- A spring-loaded rod pulls on a robot's lower arm through this part, with up to 26 kN across it.
- Datum: the floor of a 72 mm round recess in the arm's outer face, z = 0, going inward.
- The arm has two lugs with one 40 mm bore through both: z = 0 to 56, and z = 114 to 132.
- Between them swings the rod's eye, centred at z = 85, with a bronze bush of 40 mm bore and 50 mm length. It turns about 180° over the arm's travel, many times a minute.
- The turret passes at z = 135; nothing may stand out beyond the inner lug.
- Three M6 threads, 15 mm deep, lie in the recess on a 56 mm circle.
- It goes in from outside, with the rod held free of load, and must come out again for service.
- 3,000 a year.

Bending across the gap sets the size. With the load in the middle of 58 mm, 26,000 × 58 / 4 = 377 N m on a 40 mm pin gives 60 MPa. The bush sees 26,000 / (40 × 50) = 13 MPa. Strength is ample, so the steel is chosen for wear: 42CrMo4 bar, bought pre-hardened, can be turned to size with no heat treatment and no distortion afterwards.

The shank is 39.96 mm, which slides into both lugs by hand. It is 130 mm long, so it fills 16 mm of the inner lug and ends 2 mm inside its far face. A 1 mm chamfer leads it through the bush.

A head 70 mm across and 8 mm thick lies in the recess. Three M6 screws through it stop the pin from turning with the eye or creeping out.

With a plain head the pin couldn't be drawn out for service: the sunk head has only 1 mm round it and nothing to pull on, and the turret, 5 mm from the pin's inner end, leaves no room to drive it out from there. So the head has three M8 threads right through it, on the 56 mm circle midway between the screw holes. Once the M6 screws are out, three M8 × 30 screws, turned in evenly, press on the recess's floor and lift the head 15 mm, out of the recess, where it can be gripped and the pin drawn out by hand.

The part in OpenSCAD (millimetres):

```openscad
// Crank pin. z = 0 is the recess's floor, as in the brief, but here z rises outward: the shank reaches down to -130 and the head up to 8.

$fn = 96;
eps = 0.01;

CLEAR_M6 = 6.6;
EYE_BUSH = [40, 46, 50];
CRANK_FACE = -245;
CRANK_BOLTS = [30, 150, 270];
CRANK_JACKS = [90, 210, 330];  // M8, right through the head: jacking screws press on the recess's floor

bolt_circle = 28;  // radius
shank_d = EYE_BUSH[0] - 0.04;
shank_end = CRANK_FACE + 115;
head_d = 70;
head_h = 8;
edge = 1;

// Shank and head, with a chamfer on each standing edge.
module turned() {
    rotate_extrude()
        polygon([
            [0, shank_end],
            [shank_d / 2 - edge, shank_end],
            [shank_d / 2, shank_end + edge],
            [shank_d / 2, 0],
            [head_d / 2 - edge, 0],
            [head_d / 2, edge],
            [head_d / 2, head_h - edge],
            [head_d / 2 - edge, head_h],
            [0, head_h]
        ]);
}

// Holes right through the head.
module holes(angles, d) {
    for (angle = angles)
        rotate([0, 0, angle])
            translate([bolt_circle, 0, -1])
                cylinder(d = d, h = head_h + 1 + eps);
}

difference() {
    turned();
    holes(CRANK_BOLTS, CLEAR_M6);
    holes(CRANK_JACKS, 8);
}
```
